A gripper's two jaws, 800 a year, carry the fingers and slide 6 mm outward in an aluminium guide; sizes count from the finger face and the gripper's centre, with the jaw shut. The guide is 12.2 mm wide with its ceiling at 16.6 mm, has three grooves a side (17.8 mm across them, 2.31 mm mouths, 3.3 mm pitch, middle one at 11.1 mm, 15° flanks) and ends at 38 mm, while a plate covers the middle out to 9.6 mm and up to 2.2 mm. A wedge drives the jaw by a T-section 9.5 mm wide on a 4.5 mm web, leaning outward 40° from vertical, with faces at 4.0 and 7.4 mm at a height of 9.6 mm, where the wedge's core, also 9.5 mm wide, reaches out to 0.4 mm; fingers use M4 screws and 6 mm sleeves at 14 and 27 mm, the load is 1,100 N downward, a switch cam, whose nut is 4 mm long, 5.8 mm wide and 4.9 mm deep and whose arm, as wide and 0.9 mm thick, reaches 5 mm further out, flush with the jaw's top, needs a pocket in the top to move 9 mm on an M2 spindle, which an M2.5 screw locks from the jaw's outer end at a height of 13.1 mm, and the shop cannot grind between ribs.

Hardening a finished jaw would move its ribs, and no wheel here could correct them. So the jaw is finish-milled from wear steel that is sold at 450 HB. That is hard enough to slide on anodised aluminium and still tough in threads and thin walls.

Three ribs a side, 17.5 mm over them, leave 0.03 mm to each groove flank before the guide is coated. Their ends are chamfered by 1 mm to lead in. The jaw ends at 31.2 mm, so it stays inside the guide when open.

The oblique T-slot has 0.02 mm of play on the working faces and 0.15 mm at the sides. It leaves side walls of 1.1 mm, one more reason against a brittle case. The inner end is cut back to 10.1 mm and up to 2.4 mm, which clears the plate.

The M4 threads stop below the cam's pocket, which is 13 mm long and 5 mm deep in the top.

The part in CadQuery (millimetres):

```python
"""Base jaw."""

from math import cos, radians, tan
import cadquery as cq


class Bore:
    """A drilled hole: its full-diameter depth, its thread, and the diameter of the chamfer at its mouth."""

    def __init__(self, d, depth, tap=0, tap_depth=0, mouth=0, flat=False):
        self.d, self.depth = d, depth
        self.tap, self.tap_depth = tap, tap_depth
        self.mouth, self.flat = mouth, flat


DRILL_POINT = 118
JAW_W, JAW_OVER_RIBS = 12, 17.5
RIB_PITCH = 3.3
RIB_FLANK = 15
RIB_ROOT = 2.3
RIB_ZS = [11.1 + k * RIB_PITCH for k in (-1, 0, 1)]
WEDGE_ANGLE = 40
WEDGE_W = 9.5
WEDGE_WEB = 4.5
WEDGE_Z = 9.6
CORE_X, HOOK_X, SLOPE_X, WEDGE_PLAY, WEDGE_GAP = 0.4, 4, 7.4, 0.02, 0.15
WEDGE_RATIO = tan(radians(WEDGE_ANGLE))
JAW_IN, JAW_STEP_X, JAW_OUT, JAW_STEP_Z, JAW_H, JAW_EDGE = 0.4, 10.1, 31.2, 2.4, 16.3, 0.4
RIB_LEAD, CORNER_TOP = 1, 6.5
FINGER_HOLES = [(14, 0), (27, 0)]
FINGER_SEAT = Bore(6, 2.5, mouth=6.7, flat=True)
FINGER_TAP = Bore(3.3, 9.6, 4, 8.5, flat=True)
CAM_W = 5.8
CAM_R = 1.6
CAM_PLAY = 0.1
CAM_POCKET_X, CAM_POCKET_L, CAM_POCKET_DEPTH, CAM_ARM_T = 14, 13, 5, 0.9
CAM_SCREW_Z = 13.1
CAM_CLAMP_TAP = Bore(2.05, JAW_OUT - CAM_POCKET_X - CAM_POCKET_L, 2.5, 3)
# Turns about the Y axis that point a hole's +Z axis the named way
UP = 0
LEFT = -90


def at_z(z, spots):
    return [(x, y, z) for x, y in spots]


def drill(body, hole, mouths, along):
    """Cuts the hole at each mouth; a thread is plain, at its major diameter."""
    r, top = hole.d / 2, (hole.tap or hole.d) / 2
    profile = [(0, 0), (hole.mouth / 2, 0), (top, hole.mouth / 2 - top)] if hole.mouth else [(0, 0), (top, 0)]
    if 0 < hole.tap_depth < hole.depth:
        profile += [(top, hole.tap_depth), (r, hole.tap_depth), (r, hole.depth)]
    else:
        profile += [(top, hole.depth)]
    profile += [(0, hole.depth + (0 if hole.flat else r / tan(radians(DRILL_POINT / 2))))]
    tool = (
        cq.Workplane("XZ")
        .polyline(profile).close()
        .revolve(360, (0, 0, 0), (0, 1, 0))
        .rotate((0, 0, 0), (0, 1, 0), along)
    )
    for mouth in mouths:
        body = body.cut(tool.translate(mouth))
    return body


def mirrored(half):
    """Closes an outline that is symmetric about its second axis."""
    return half + [(-u, v) for u, v in reversed(half)]


def rib_half(y):
    """Half a jaw rib's thickness at y."""
    return RIB_ROOT / 2 - (y - JAW_W / 2) * tan(radians(RIB_FLANK))


def teeth(root, tip):
    """One side of the guide as (y, z) points, from below."""
    return [(y, z + side * rib_half(y))
            for z in RIB_ZS for y, side in ((root, -1), (tip, -1), (tip, 1), (root, 1))]


def on_slope(x, z, out=0):
    """The point at height z of the wedge slope that starts at x, moved out square to itself."""
    return x + z * WEDGE_RATIO + out / cos(radians(WEDGE_ANGLE)), z


def jaw_plan(start, width, inner, outer):
    """The jaw's outline in plan, with chamfers at its inner and outer end."""
    half = [(start, width / 2 - inner)] * bool(inner) + [(start + inner, width / 2), (JAW_OUT - outer, width / 2), (JAW_OUT, width / 2 - outer)]
    return half + [(x, -y) for x, y in reversed(half)]


low, high = -WEDGE_Z, JAW_H - WEDGE_Z

jaw = (
    cq.Workplane("YZ", origin=(JAW_IN, 0, 0))
    .polyline(mirrored([(JAW_W / 2, 0), *teeth(JAW_W / 2, JAW_OVER_RIBS / 2), (JAW_W / 2, JAW_H)])).close()
    .extrude(JAW_OUT - JAW_IN)
)
jaw = jaw.intersect(
    cq.Workplane("XY")
    .polyline(jaw_plan(JAW_IN, JAW_OVER_RIBS, RIB_LEAD, RIB_LEAD)).close()
    .extrude(JAW_H)
)
jaw = jaw.cut(
    cq.Workplane("XY")
    .rect(3 * JAW_OUT, JAW_OVER_RIBS)
    .polyline(jaw_plan(JAW_IN, JAW_W, 0, JAW_EDGE)).close()
    .extrude(CORNER_TOP)
)
jaw = jaw.cut(cq.Workplane("XY").box(2 * JAW_STEP_X, JAW_W, 2 * JAW_STEP_Z))
jaw = jaw.faces("<Z").edges().chamfer(JAW_EDGE)

# Oblique T-slot: room for the wedge's core, its web and its slide section
jaw = jaw.cut(
    cq.Workplane("XZ", origin=(0, 0, WEDGE_Z))
    .polyline([on_slope(CORE_X, low, WEDGE_GAP), on_slope(CORE_X, high, WEDGE_GAP), (-JAW_OUT, high)]).close()
    .polyline([on_slope(HOOK_X, low, -WEDGE_PLAY), on_slope(SLOPE_X, low, WEDGE_PLAY),
               on_slope(SLOPE_X, high, WEDGE_PLAY), on_slope(HOOK_X, high, -WEDGE_PLAY)]).close()
    .extrude(WEDGE_W / 2 + WEDGE_GAP, both=True)
)
jaw = jaw.cut(
    cq.Workplane("XZ", origin=(0, 0, WEDGE_Z))
    .polyline([on_slope(HOOK_X, low), on_slope(HOOK_X, high), (-JAW_OUT, high)]).close()
    .extrude(WEDGE_WEB / 2 + WEDGE_GAP, both=True)
)
jaw = drill(jaw, FINGER_SEAT, at_z(0, FINGER_HOLES), UP)
jaw = drill(jaw, FINGER_TAP, at_z(0, FINGER_HOLES), UP)

# Pocket for the cam's nut, and a shallow way out to the end for its arm
for length, depth in ((CAM_POCKET_L, CAM_POCKET_DEPTH), (JAW_OUT, CAM_ARM_T)):
    jaw = jaw.cut(
        cq.Workplane("XY", origin=(CAM_POCKET_X + length / 2, 0, JAW_H))
        .rect(length, CAM_W + CAM_PLAY)
        .extrude(-depth)
        .edges("|Z").fillet(CAM_R)
    )
jaw = drill(jaw, CAM_CLAMP_TAP, [(JAW_OUT, 0, CAM_SCREW_Z)], LEFT)

result = jaw
```
